The fine air filter of a disk drive is changed from the front, through an opening in a sheet-steel wall that a removable cover closes. Make the joint airtight.

Datum: the cover's centre.

- The cover is flat on its sealing side, 249 x 110 mm, with 5 mm corners. It is moulded in ABS, 3 mm thick, with a rim 2.5 mm wide and 3 mm high round its front. Two finger recesses, 22 x 50 mm, are sunk into the front 77.5 mm left and right of the datum; their backs stand into the opening.
- The opening is 217 x 89.5 mm, centred 0.75 mm above the datum. The filter that passes through it is 215 x 74 mm.
- Two bosses on the cover, 8.5 mm in diameter, 116.5 mm left and right of the datum, hold the cover 2 mm off the wall. An M4 screw runs through each; there are no others.
- Air inside is at up to about 270 Pa.
- The cover comes off at each filter change, and the seal must come with it and be used again.
- 3,000 a year.

With only two screws, 233 mm apart, a stiff gasket would bow the cover and leak in the middle of the long sides. I use soft closed-cell EPDM foam, 3 mm thick. The bosses stop the cover at 2 mm, so beside them the foam is squeezed by a third, however hard the screws are turned.

Between the screws 3 mm of ABS alone is too weak even for this foam, and the joint would leak in the middle of the long sides. Squeezed by a third, the foam pushes with about 0.03 N/mm², which is 0.6 N on each millimetre of the two long strips together. Over 233 mm that would bow the ABS (E 2,200 N/mm², I about 390 mm⁴ with the rim) by more than 20 mm. The foam has only 1 mm to give, so it would go slack. I therefore ask the cover's designer for a steel plate, 243 x 104 x 3 mm with 3 mm corners, glued into the cover's front inside the rim. It has openings of 24 x 52 mm for the finger recesses and 4.5 mm holes for the screws. The screws bear on the plate and become M4 x 12. Under the same push the plate bows about 0.5 mm, and less as the foam eases, so at least half of the 1 mm squeeze is left in the middle. The gasket is glued to the cover's other side, so the plate changes nothing in its shape. But the cover does not have the plate yet, and until it does the joint will leak, so the plate must come before the gasket is made.

It is a die-cut frame that follows the cover's outline, which makes it easy to place when it is glued on. The window is 215 x 89.5 mm. That leaves 17 mm at the ends, 11 mm below and 9.5 mm above, all well over the thickness, so the strips keep their shape under the die.

Two 9 mm holes let the bosses through with 0.25 mm to spare. They stand in the 17 mm ends, with at least 3.5 mm of foam outside them and 4.5 mm toward the window, so the seal is unbroken past each screw.

The model, in CadQuery:

```python
"""Seal gasket, at its free thickness.

Seen from the front, x runs right and y up; the cover's centre is at (-27.5, 99).
z = 0 is the face toward the wall, z = 3 the face glued to the cover.
"""

import cadquery as cq


def wider(limits, by):
    return limits[0] - by, limits[1] + by


WALL = 3
PLENUM_Z = (52, 147.5)
FILTER_X = (-135, 80)
MOUTH_Z = wider(PLENUM_Z, -WALL)
SEAL_X = (-152, 97)
SEAL_Z = (44, 154)
SEAL_SCREWS = [(-144, 99), (89, 99)]


def pad(us, vs, start, end, r):
    """A rectangle between limits, extruded."""
    return (
        cq.Workplane("XY", origin=(sum(us) / 2, sum(vs) / 2, start))
        .rect(us[1] - us[0], vs[1] - vs[0])
        .extrude(end - start)
        .edges("|Z")
        .fillet(r)
    )


gasket = (
    pad(SEAL_X, SEAL_Z, 0, 3, r=5)
    .cut(pad(FILTER_X, MOUTH_Z, 0, 3, r=3))
    .cut(cq.Workplane("XY").pushPoints(SEAL_SCREWS).circle(9 / 2).extrude(3))
)

result = gasket
```
